This is the piece that joins an elbow drive, an upper-arm cuff and the support that carries both. Ten a year, half of them mirrored.

Datum: the elbow axis in the plane of the drive's flange, seen from the motor; angles from +x.
- **Drive:** a nose of 80 mm passes through. Four M5 threads lie on a 90 mm circle, at −160.5, −115.5, −25.5 and 109.5 degrees.
- **Support:** two M5 threads at (−68.5, −18) and (−68.5, 32), on the motor side.
- **Cuff:** two M4 threads at 158 degrees, 138 and 158 mm from the axis, on the wearer's side.

The arm's centre line lies 96 mm from the datum plane, on the wearer's side. The wearer can force the elbow back with 28 N m, which the cuff returns as a side force 148 mm from the axis.

All three neighbours bolt to parallel faces, so a flat plate does it. It is laser-cut from 4.76 mm 6061-T6, and the screw holes are drilled in a jig. With no countersinks, the same plate turned over is the mirrored one.

A ring of 110 mm, bored 80.4 for the nose, takes the drive's screws. From there the outline runs in tangents to the cuff, rounded at 14 mm, with a hollow of 60 mm radius on one side.

In its own plane the plate is very stiff. The hard load is twist: 28 / 0.148 = 190 N acts 94 mm off the plate's middle, or 18 N m. Across the larger of the two windows about 48 mm of metal is left, so the shear is 3 × 18,000 / (48 × 4.76²) = 50 MPa. 6061-T6 carries that with a good margin.

The part in build123d (millimetres):

```python
"""Elbow bracket."""

import math
from functools import cache
from build123d import *

CLEAR = {2: 2.4, 3: 3.4, 4: 4.5, 5: 5.5}
PLATE_T = 4.76
POST_SCREWS = [(-68.5, -18), (-68.5, 32)]
RING_D, BRACKET_KNEE, BRACKET_R = 110, (-108, -16), 14
ARM_YAW = 22
UPPER_CUFF_AT = 148
PLATE_SCREWS = 8
FLEX_MIN = 1
FLEX_MAX = 127
STOP_TURN, RIB_TURN = 180 + ARM_YAW - (FLEX_MIN + FLEX_MAX) / 2, 360 / PLATE_SCREWS
NOSE_D = 80
BRACKET_PCD = 90
BRACKET_RIBS = (0, 1, 3, 6)
CUFF_SCREWS = 20
DOWN = (0, 0, -1)


def sin(degrees):
    return math.sin(math.radians(degrees))


def cos(degrees):
    return math.cos(math.radians(degrees))


def polar(r, degrees):
    return r * cos(degrees), r * sin(degrees)


def pair(spacing):
    return [(-spacing / 2, 0), (spacing / 2, 0)]


def wrapped(circles):
    """The face that a string pulled anticlockwise round circles (x, y, r) encloses; a negative r is a hollow corner."""
    lines = []
    for (x0, y0, r0), (x1, y1, r1) in zip(circles, circles[1:] + circles[:1]):
        out = math.degrees(math.atan2(y1 - y0, x1 - x0) - math.acos((r0 - r1) / math.hypot(x1 - x0, y1 - y0)))
        lines.append((Vector(x0, y0) + Vector(polar(r0, out)), Vector(x1, y1) + Vector(polar(r1, out))))
    edges = []
    for (a, b), (c, _), (_, _, r) in zip(lines, lines[1:] + lines[:1], circles[1:] + circles[:1]):
        edges += [Edge.make_line(a, b)] + ([Edge.make_tangent_arc(b, b - a, c)] if r else [])
    return Face(Wire(edges))


def upper_cuff_holes():
    return [polar(UPPER_CUFF_AT + x, 180 - ARM_YAW) for x, _ in pair(CUFF_SCREWS)]


def housing_screws():
    return [polar(BRACKET_PCD / 2, (rib - 0.5) * RIB_TURN - STOP_TURN) for rib in BRACKET_RIBS]


def bracket_drilled():
    """Points and size of each kind of hole."""
    return [(housing_screws() + POST_SCREWS, CLEAR[5]), (upper_cuff_holes(), CLEAR[4])]


def bracket_outline():
    with BuildSketch() as flat:
        add(wrapped([(0, 0, RING_D / 2), (-68, 107, -60), (*upper_cuff_holes()[1], BRACKET_R), (*BRACKET_KNEE, BRACKET_R)]))
        Circle(NOSE_D / 2 + 0.2, mode=Mode.SUBTRACT)
        with Locations((-69, 6)):
            SlotOverall(24, 20, mode=Mode.SUBTRACT)
        with Locations((-104, 6)):
            SlotOverall(36, 20, rotation=110, mode=Mode.SUBTRACT)
    return flat.face()


@cache
def make_elbow_bracket():
    """Turned over, the same plate serves the left arm."""
    with BuildPart() as bracket:
        extrude(bracket_outline(), PLATE_T, dir=DOWN)
        for points, d in bracket_drilled():
            with Locations(*points):
                Hole(d / 2)
    return bracket.part


result = make_elbow_bracket()
```
